The welded frame of a 470 kg battery cabinet needs a deck that joins four uprights, standing in the corners of a 645 x 542 mm plan, to the side channels beneath them and to a front and a rear channel. From the middle of the plan (x right, y to the rear), M12 levelling feet pass at (±277.25, ±226), each with an 18.5 mm clip above that must stop on the deck; M8 anchor bolts, up to 1 mm off sideways, pass at (±210, 256), and a fuse base that slides on the top face takes M5 screws at (-45, -238) and (155, -238). Room air must enter a shaft between x ±232 and y 242 to 271 without letting in a 12.5 mm probe, each front foot pushes up with 3.25 kN at worst, through a nut welded under the side channel's 3 mm web, on which the deck lies, and 3000 are needed a year.

One sheet has to tie the frame together and still let feet, bolts and air through. It is a flat plate of S235 steel, 645 x 542 x 3 mm, so a laser cuts the outline and every opening without special tools. It is coated with the welded frame.

- **Feet:** 14 mm holes give the M12 stems 1 mm all round. The 18.5 mm clip still overlaps the edge by 2.25 mm and stops the foot.
- **Anchor bolts:** 11 mm holes leave an M8 bolt 1.5 mm each way, enough for the 1 mm of side shift.
- **Fuse base:** 6.4 mm holes take M5 clinch nuts from below, so the top stays flush and the base can slide.
- **Air:** six slots of 50 x 11 mm open into the shaft. At 11 mm they stop the probe.

Under 3.25 kN the sheet over a front foot may yield at its surface and keep a small dent. I accept that, subject to a test.

CAD program (build123d, mm):

```python
"""Base deck."""

from build123d import *

DEPTH = 587
CLEAR = {3: 3.4, 4: 4.5, 5: 5.5, 6: 6.6, 8: 9, 10: 11, 12: 14}  # clearance holes
CLINCH = {4: (5.4, 7.9, 2), 5: (6.4, 8.7, 2), 6: (8.7, 11, 4)}  # clinch nuts: shank, body, height
BASE_T = 3
BASE_REAR_Y = 547
ANCHOR_Y = (BASE_REAR_Y + DEPTH) / 2
ANCHOR_BOLT_X = 210
FEET_Y = (85, 537)
DECK_SLOT, DECK_SLOTS, DECK_SLOT_PITCH, DECK_SLOT_Y = (50, 11), 6, 60, 563  # air for the rear chimney
FRAME_X = 322.5
BAY_X = 232
FRAME_FRONT = 40
FRAME_REAR = 582
FRAME_D = FRAME_REAR - FRAME_FRONT
FOOT_X = (BAY_X + FRAME_X) / 2
FRAME_Y = (FRAME_FRONT + FRAME_REAR) / 2
SHELF_Y = 130
SHELF_Z = 70
SHELF_PITCH = 180
ROWS = 8
SHELVES_Z = [SHELF_Z + row * SHELF_PITCH for row in range(ROWS + 1)]
FASCIA_D = 14
END_BAR_T = 5
MINUS_X, PLUS_X, TERMINAL_Z = 30, 80, 112
BAR_Y = SHELF_Y - FASCIA_D - END_BAR_T
SERVICE_DROP = 62
LOW_TERMINAL_Z = SHELVES_Z[0] + TERMINAL_Z
CENTRE_FUSE = ((MINUS_X + PLUS_X) / 2, LOW_TERMINAL_Z - SERVICE_DROP)  # x, z of the fuse that the fuse base carries
FUSE_BASE_SCREW = (100, -38)


def level(z):
    """Sketch in x, y; a positive amount goes up."""
    return Plane.XY.offset(z)


def both(a):
    return (-a, a)


def grid(us, vs):
    return [(u, v) for u in us for v in vs]


def spaced(count, pitch, middle=0):
    return [middle + (i - (count - 1) / 2) * pitch for i in range(count)]


def about(origin, points):
    return [(u - origin[0], v - origin[1]) for u, v in points]


def circles(plane, points, d):
    with BuildSketch(plane) as sketch, Locations(*points):
        Circle(d / 2)
    return sketch.sketch


def slots(plane, points, length, width, turn=0):
    with BuildSketch(plane) as sketch, Locations(*points):
        SlotOverall(length, width, turn)
    return sketch.sketch


def rectangles(plane, points, w, h, r=0):
    with BuildSketch(plane) as sketch, Locations(*points):
        RectangleRounded(w, h, r) if r else Rectangle(w, h)
    return sketch.sketch


CENTRE = [(0, 0)]
CUT = Mode.SUBTRACT
FEET, ANCHOR_BOLTS = grid(both(FOOT_X), FEET_Y), grid(both(ANCHOR_BOLT_X), [ANCHOR_Y])
FUSE_BASE_SCREWS = grid(spaced(2, 2 * FUSE_BASE_SCREW[0], CENTRE_FUSE[0]), [BAR_Y + FUSE_BASE_SCREW[1]])

with BuildPart() as p:
    extrude(rectangles(level(0), CENTRE, 2 * FRAME_X, FRAME_D), BASE_T)
    for points, d in ((FEET, CLEAR[12]), (ANCHOR_BOLTS, CLEAR[10]), (FUSE_BASE_SCREWS, CLINCH[5][0])):
        extrude(circles(level(0), about((0, FRAME_Y), points), d), BASE_T, mode=CUT)
    extrude(slots(level(0), grid(spaced(DECK_SLOTS, DECK_SLOT_PITCH), [DECK_SLOT_Y - FRAME_Y]), *DECK_SLOT), BASE_T, mode=CUT)

result = p.part
```
